Closing the gear train of a model servo and hanging it in the model's tray, this part sits on a 40.5 × 20.5 mm deck, whose four tongues locate it: 0.6 mm thick and 0.8 mm high round a 37.9 × 17.9 mm room, 28 mm long at the sides and 8 mm at the ends; heights count from that joint, x from the middle. The tray's face is at 1.5, with a 41 × 21 mm opening and four 4.5 mm fixings on 48.4 × 10 mm; inside, a 10 × 2.5 mm ball bearing at x = −10 starts at 7.0 and takes 196 N sideways, 3.6 × 1.6 mm bushes at x = 0.75 and 9.75 start at 6.8, and a 14.48 mm wheel turns round x = 0.75 at 4.05 to 6.65. A 2 mm stop pin, 5.6 mm from the bearing's axis and reaching from the 17.1 mm output wheel's face at 3.45 up to 6.45, must be halted 95° each side of the lead end (−x) at 1.05 N m; four 2 mm thread-forming screws at x ±17.85, y ±7.65 reach 5.7 deep, the output arm sweeps from 11.3 up and is pulled sideways with 95 N at 14.9, and 50,000 are needed a year.

The arm's load enters at the bearing and leaves at the ears, so both belong in one piece. PA6-GF30 takes formed threads and moulds all the seats in one shot, parted at the ears' undersides.

The ears are 2.5 mm thick. A sideways stall load of 95 N, 13.4 mm above the tray, puts about 64 N on each fixing and some 25 MPa at the ear's root. A gusset stiffens each ear, and slots open the holes to the ends.

The bearing seat is 0.03 mm tight in a ring of 12.6 mm, and a 0.2 mm relief keeps the roof off the inner ring. The bushes sit in 6 mm bosses, and the roof is cored out round them.

Two blocks fill the corners between bearing, wheel and side walls. Each has a round cradle for the stop pin: 1.05 N m / 5.6 mm = 188 N, about 50 MPa over 2.55 mm of its length. A flat stop would meet the pin on a line. Screw pilots are 1.6 mm and 6.3 mm deep.

CAD program (CadQuery, mm):

```python
"""Top case."""

import math
import cadquery as cq

CASE_L = 40.5
CASE_W = 20.5
CASE_H = 36.5
COVER_H, MIDDLE_H, DECK_H = 6.7, 12.5, 6.8
Z_DECK = COVER_H + MIDDLE_H
Z_TOP = Z_DECK + DECK_H
TOP_H = CASE_H - Z_TOP
WALL, FLOOR, DRAFT = 1.3, 1.2, 0.6
ROOM_L, ROOM_W = CASE_L - 2 * WALL, CASE_W - 2 * WALL
SCREW_X, SCREW_Y = 17.85, 7.65
SCREW_PILOT = 1.6
PILOT_DEPTH = 6.3
CORNER_BOSS_R = 2.1
LIP_PLAY = 0.05
TONGUE_T, TONGUE_H, SIDE_TONGUE, END_TONGUE = 0.6, 0.8, 28, 8  # deck into top case
LEAD_IN, INSIDE_R = 0.3, 0.3  # chamfers; inside corners of the mouldings
MODULE = (0.3, 0.3, 0.4, 0.5)  # by stage
PINION_TEETH = (12, 12, 10, 10)
WHEEL_TEETH = (48, 48, 35, 33)
WHEEL_FACE = (1, 1.4, 2.6, 5)
PINION_L = (3, 3.3, 5.8, 8.3)
SHIFT = 0.4
EDGE = 0.15
X_OUT = -10
X_CENTRE = X_OUT + MODULE[3] * (PINION_TEETH[3] + WHEEL_TEETH[3]) / 2
X_MOTOR = X_CENTRE + MODULE[0] * (PINION_TEETH[0] + WHEEL_TEETH[0]) / 2
BUSH_D, BUSH_L, BUSH_BOSS_D, BUSH_PROUD, BUSH_PRESS = 3.6, 1.6, 6, 0.2, 0.03  # knurled outside
WASHER_T = 0.2
FLOAT = 0.05
WHEEL_ROOM = 0.3
BEARING_D = 10
BEARING_W = 2.5
PLASTIC_GRIP = 0.03
SKIRT_H = 2
SEAT_RING_D = 12.6
NECK_TOP = 10.4
END_PLAY = 0.15
RACE_RELIEF, RELIEF_D = 0.2, 8.6  # seats touch the outer ring only
STOP_PIN_D = 2
STOP_R = 5.6
STOP_ANGLE = 95
STOP_T, STOP_INNER, STOP_GAP, STOP_CORE = 4.3, 4.2, 0.45, 1.2  # cored blocks in the top case cradle the pin: 50 MPa at stall
Z_LOWER_BUSH = Z_DECK
Z_PINION_1 = Z_LOWER_BUSH + BUSH_L + FLOAT
Z_CENTRE_WASHER = Z_PINION_1 + PINION_L[1] + FLOAT
Z_PINION_3 = Z_CENTRE_WASHER + WASHER_T + FLOAT
Z_UPPER_BUSH = Z_PINION_3 + PINION_L[3] + FLOAT
Z_OUTPUT = Z_PINION_3 - SKIRT_H
Z_UPPER_BEARING = Z_OUTPUT + NECK_TOP + END_PLAY
WHEEL_TOP = SKIRT_H + WHEEL_FACE[3]
EARS_L, EARS_W, EAR_T, EAR_R, EAR_RISE = 54.2, 19.7, 2.5, 2.5, 1.5
EAR_HOLE, EAR_PITCH_X, EAR_PITCH_Y, EAR_SLOT = 4.5, 48.4, 10, 2.3
MARK_X, MARK_Y, MARK_D, MIDDLE_MARK_D, MARK_DEPTH = 23.1, 8.2, 1.2, 2.2, 0.1  # ejector marks under the ears
SHOULDER_H, SHOULDER_R, TOP_CORNER_R, TOP_DRAFT = 7.6, 0.8, 1, 1
PLATEAU_W, PLATEAU_END, PLATEAU_H, TOWER_D, CROWN_SLOPE = 17.8, 16.5, 9.5, 13.2, 15
GUSSET_T, GUSSET_L, GUSSET_H, SHAFT_HOLE = 1.2, 5.5, 2.5, 6.4


def level(z):
    return cq.Workplane("XY", origin=(0, 0, z))


def polar(r, degrees):
    return r * math.cos(math.radians(degrees)), r * math.sin(math.radians(degrees))


def turned(*points):
    """A half section (r, z) revolved about z."""
    return cq.Workplane("XZ").polyline(points).close().revolve(360, (0, 0, 0), (0, 1, 0))


def case_room(inset):
    """The inside of the case, between its corner bosses."""
    x, y = ROOM_L / 2 - inset, ROOM_W / 2 - inset
    boss_r = CORNER_BOSS_R + inset
    bx, by = SCREW_X - boss_r, SCREW_Y - boss_r
    points = [
        (x, -by), (x, by), (bx, by), (bx, y), (-bx, y), (-bx, by),
        (-x, by), (-x, -by), (-bx, -by), (-bx, -y), (bx, -y), (bx, -by), (x, -by),
    ]
    boss_corners = cq.selectors.BoxSelector((-bx - 0.1, -by - 0.1, -1), (bx + 0.1, by + 0.1, 1))
    return (
        cq.Sketch()
        .polygon(points)
        .vertices(boss_corners)
        .fillet(boss_r)
        .reset()
        .vertices(">X or <X or >Y or <Y")
        .fillet(INSIDE_R + 0.2 - inset)
        .reset()
    )


def tip_d(module, teeth, shift):
    return module * (teeth + 2 + 2 * shift)


def wheel_d(stage):
    return tip_d(MODULE[stage], WHEEL_TEETH[stage], -SHIFT)


def bush_socket(depth):
    """A socket for a pin bush, from its floor at z = 0 down to its chamfered mouth."""
    r = (BUSH_D - BUSH_PRESS) / 2
    return turned((0, 0), (r, 0), (r, EDGE - depth), (r + EDGE, -depth), (0, -depth))


def ears():
    """Three drafted bars with the screw slots between them, joined inside the screw holes."""
    inner_y, outer_y = (EAR_PITCH_Y + EAR_SLOT) / 2, EARS_W / 2
    middle = cq.Sketch().rect(EARS_L, EAR_PITCH_Y - EAR_SLOT).vertices().fillet(0.3).reset()
    side = (
        cq.Sketch()
        .push([(0, (inner_y + outer_y) / 2)])
        .rect(EARS_L, outer_y - inner_y)
        .reset()
        .vertices("<Y")
        .fillet(0.3)
        .reset()
        .vertices(">Y")
        .fillet(EAR_R)
        .reset()
    )
    side_bar = level(EAR_RISE).placeSketch(side).extrude(EAR_T, taper=TOP_DRAFT)
    holes = (
        level(EAR_RISE)
        .rarray(EAR_PITCH_X, EAR_PITCH_Y, 2, 2)
        .circle(EAR_HOLE / 2)
        .extrude(EAR_T, taper=-TOP_DRAFT)
    )
    return (
        level(EAR_RISE)
        .rect(EAR_PITCH_X, EAR_PITCH_Y + 2 * EAR_SLOT)
        .extrude(EAR_T)
        .union(level(EAR_RISE).placeSketch(middle).extrude(EAR_T, taper=TOP_DRAFT))
        .union(side_bar)
        .union(side_bar.mirror("XZ"))
        .cut(holes)
    )


def plateau_outline(z, inset):
    """Round about the output and square toward the motor."""
    r, end, corner = PLATEAU_W / 2 - inset, PLATEAU_END - inset, 2 - inset
    return (
        level(z)
        .moveTo(X_OUT, -r)
        .lineTo(end - corner, -r)
        .tangentArcPoint((end, corner - r), relative=False)
        .lineTo(end, r - corner)
        .tangentArcPoint((end - corner, r), relative=False)
        .lineTo(X_OUT, r)
        .threePointArc((X_OUT - r, 0), (X_OUT, -r))
        .close()
    )


def stop_blocks(z, height):
    """Each fills the corner between the upper bearing's way in, wheel 3 and the side wall, and has a cradle for the stop pin."""
    pin_x, pin_y = polar(STOP_R, 180 - STOP_ANGLE)
    face_x, wall_y = X_OUT + pin_x + LEAD_IN, ROOM_W / 2 + 0.2
    block_x, block_y = face_x + STOP_T / 2, (wall_y + STOP_INNER) / 2
    core_x = face_x + STOP_T - WALL - STOP_CORE / 2
    core_y = (PLATEAU_W - 3 * WALL - STOP_CORE / 2) / 2
    blocks = (
        level(z)
        .pushPoints([(block_x, -block_y), (block_x, block_y)])
        .rect(STOP_T, wall_y - STOP_INNER)
        .extrude(height, taper=DRAFT)
    )
    for points, r in (
        ([(X_OUT, 0)], BEARING_D / 2 + EDGE),
        ([(X_CENTRE, 0)], wheel_d(2) / 2 + WHEEL_ROOM),
        ([(X_OUT + pin_x, -pin_y), (X_OUT + pin_x, pin_y)], STOP_PIN_D / 2),
        ([(core_x, -core_y), (core_x, core_y)], STOP_CORE / 2),
    ):
        blocks = blocks.cut(level(z).pushPoints(points).circle(r).extrude(height, taper=-DRAFT))
    return blocks


def gear_room():
    """The inside of the top case, cored out under the plateau round the bearing's ring, the bush bosses and the stop blocks."""
    roof, ceiling = SHOULDER_H - FLOOR, PLATEAU_H - FLOOR
    lean = roof * math.tan(math.radians(TOP_DRAFT))
    lower = (
        cq.Workplane("XY")
        .placeSketch(case_room(0), case_room(lean).moved(cq.Location(cq.Vector(0, 0, roof))))
        .loft(ruled=True)
        .faces(">Z")
        .edges()
        .fillet(INSIDE_R)
    )
    upper = (
        plateau_outline(roof, WALL)
        .extrude(ceiling - roof, taper=3)
        .faces(">Z")
        .edges()
        .fillet(INSIDE_R)
    )
    seat_ring = (
        level(ceiling)
        .center(X_OUT, 0)
        .circle(SEAT_RING_D / 2)
        .extrude(Z_UPPER_BEARING - Z_TOP - ceiling, taper=3)
    )
    bush_bosses = (
        level(ceiling)
        .pushPoints([(X_CENTRE, 0), (X_MOTOR, 0)])
        .circle(BUSH_BOSS_D / 2)
        .extrude(Z_UPPER_BUSH + BUSH_PROUD - Z_TOP - ceiling, taper=3)
    )
    return (
        lower.union(upper)
        .cut(seat_ring)
        .cut(bush_bosses)
        .cut(stop_blocks(ceiling, Z_OUTPUT + WHEEL_TOP + STOP_GAP - Z_TOP - ceiling))
    )


waist = cq.Sketch().rect(CASE_L, CASE_W).vertices().fillet(TOP_CORNER_R).reset()
case = (
    level(EAR_RISE)
    .placeSketch(waist)
    .extrude(SHOULDER_H - EAR_RISE, taper=TOP_DRAFT)
    .faces(">Z")
    .edges()
    .fillet(SHOULDER_R)
)
case = case.union(level(EAR_RISE).placeSketch(waist).extrude(-EAR_RISE, taper=2 * TOP_DRAFT))

# Ears with their ejector marks
case = (
    case.union(ears())
    .cut(level(EAR_RISE).rarray(2 * MARK_X, 2 * MARK_Y, 2, 2).circle(MARK_D / 2).extrude(MARK_DEPTH))
    .cut(level(EAR_RISE).rarray(2 * MARK_X, 1, 2, 1).circle(MIDDLE_MARK_D / 2).extrude(MARK_DEPTH))
)

# Gussets, label plateau and bearing tower
foot, z = CASE_L / 2 + GUSSET_L, EAR_RISE + EAR_T
gussets = (
    cq.Workplane("XZ")
    .polyline([(-foot, z), (foot, z), (CASE_L / 2 - 0.2, z + GUSSET_H), (0.2 - CASE_L / 2, z + GUSSET_H)])
    .close()
    .extrude(GUSSET_T / 2, both=True)
)
tower = (
    level(PLATEAU_H)
    .center(X_OUT, 0)
    .circle(TOWER_D / 2)
    .extrude(TOP_H - PLATEAU_H, taper=CROWN_SLOPE)
)
case = (
    case.union(gussets)
    .union(plateau_outline(SHOULDER_H, 0).extrude(PLATEAU_H - SHOULDER_H, taper=CROWN_SLOPE))
    .union(tower)
    .faces(">Z")
    .edges()
    .fillet(0.4)
)

# Gear room, bush sockets, bearing seat and screw pilots
case = case.cut(gear_room())

# The rebates for the deck's four tongues
side_rebates = (
    cq.Workplane("XY")
    .rarray(1, ROOM_W + TONGUE_T - 3 * LIP_PLAY, 1, 2)
    .rect(SIDE_TONGUE + 4 * LIP_PLAY, TONGUE_T + 5 * LIP_PLAY)
    .extrude(TONGUE_H + 0.1)
)
end_rebates = (
    cq.Workplane("XY")
    .rarray(ROOM_L + TONGUE_T - 3 * LIP_PLAY, 1, 2, 1)
    .rect(TONGUE_T + 5 * LIP_PLAY, END_TONGUE + 4 * LIP_PLAY)
    .extrude(TONGUE_H + 0.1)
)
case = case.cut(side_rebates).cut(end_rebates)

for x in (X_CENTRE, X_MOTOR):
    case = case.cut(bush_socket(BUSH_L - BUSH_PROUD).translate((x, 0, Z_UPPER_BUSH + BUSH_L - Z_TOP)))

seat_r = (BEARING_D - PLASTIC_GRIP) / 2
bearing_seat = turned(
    (0, 0),
    (seat_r + EDGE, 0),
    (seat_r, LEAD_IN),
    (seat_r, BEARING_W),
    (RELIEF_D / 2, BEARING_W),
    (RELIEF_D / 2, BEARING_W + RACE_RELIEF),
    (SHAFT_HOLE / 2, BEARING_W + RACE_RELIEF),
    (SHAFT_HOLE / 2, TOP_H),
    (0, TOP_H),
)
case = case.cut(bearing_seat.translate((X_OUT, 0, Z_UPPER_BEARING - Z_TOP)))

pilot = turned(
    (0, 0),
    (SCREW_PILOT / 2 + LEAD_IN, 0),
    (SCREW_PILOT / 2, LEAD_IN),
    (SCREW_PILOT / 2, PILOT_DEPTH),
    (0, PILOT_DEPTH),
)
for x in (-SCREW_X, SCREW_X):
    for y in (-SCREW_Y, SCREW_Y):
        case = case.cut(pilot.translate((x, y, 0)))

result = case
```
